- Seats and guides one end of a nested pair of compression springs that a crank loads. 1,000 a year; 10,000 cycles each.
- Datum: the crank pin's axis, measured along the springs.
- Crank pin: 20 mm, with 15.4 mm between its shoulder and its retaining ring. It makes a full turn in this part each cycle; a bush may be used.
- Outer spring: 50 mm outside, 34 mm inside, ends at 21 mm.
- Inner spring: 32 mm outside, 21 mm inside, ends at 25 mm.
- The far end is guided by a sleeve, 19 mm outside with a 14 mm bore. Its mouth is 85 mm away with the springs slack and 35 mm away when they are loaded; the bore's bottom is then at 157 mm.
- Spring force: 1.26 to 4.47 kN.
- The springs must not buckle.

Springs this long need a guide that telescopes, and the sleeve's bore asks for a plain rod. It is 13.85 mm thick, 0.15 mm under the bore, and ends 153 mm from the pin. Loaded, it stops 4 mm short of the bore's bottom; slack, 68 mm of it still lie in the sleeve, so the line stays straight.

Both springs seat on one stepped head. The outer one sits on a flange 50 mm across and 5 mm thick. A step 33.5 mm across and 4 mm high fits inside it with 0.25 mm to spare all round, and its top seats the inner spring.

The eye is 36 mm round, with flats 15 mm apart to fit the pin's 15.4 mm. It is bored 23 mm for a bush, which carries 4,470 / (20 x 15) = 15 MPa.

All but the flats and the eye is round, so the piece is turned from C45 bar, the slender rod against a tailstock, and blackened.

The part in OpenSCAD (millimetres):

```openscad
// Spring rod.

$fn = 96;

LARGE_BUSH_D = 23;
EYE_D = 36;
EYE_W = 15;
EYE_SEAT = 21;
EYE_FLANGE_T = 5;
GUIDE_D = 14;
GUIDE_L = 132;
SPRING_STEP_D = 33.5;
SPRING_STEP = 4;
CLOSING_SPRING_OUTER = 50;
HEAD_CHAMFER = 1;
GUIDE_CHAMFER = 1.5;
eps = 0.01;


// The flange that the outer spring sits on, the step that centres it and seats the inner spring, and the guide.
module spring_seat(guide_d) {
    flange_r = CLOSING_SPRING_OUTER / 2;
    step_r = SPRING_STEP_D / 2;
    guide_r = guide_d / 2;
    step_top = EYE_SEAT + SPRING_STEP;
    guide_top = EYE_SEAT + GUIDE_L;

    rotate_extrude()
        polygon([
            [0, EYE_SEAT - EYE_FLANGE_T],
            [flange_r, EYE_SEAT - EYE_FLANGE_T],
            [flange_r, EYE_SEAT],
            [step_r, EYE_SEAT],
            [step_r, step_top],
            [guide_r, step_top],
            [guide_r, guide_top - GUIDE_CHAMFER],
            [guide_r - GUIDE_CHAMFER, guide_top],
            [0, guide_top]
        ]);
}


// The round head, chamfered at its outer rim; it ends inside the flange.
module round_head() {
    r = EYE_D / 2;
    top = EYE_SEAT - EYE_FLANGE_T / 2;

    rotate_extrude()
        polygon([
            [0, -r],
            [r - HEAD_CHAMFER, -r],
            [r, -r + HEAD_CHAMFER],
            [r, top],
            [0, top]
        ]);
}


module spring_eye(bore) {
    difference() {
        intersection() {
            round_head();
            cube([2 * EYE_D, EYE_W, 2 * EYE_D], center = true);
        }
        rotate([90, 0, 0])
            cylinder(d = bore, h = EYE_W + 2 * eps, center = true);
    }
}


union() {
    spring_seat(GUIDE_D - 0.15);
    spring_eye(LARGE_BUSH_D);
}
```
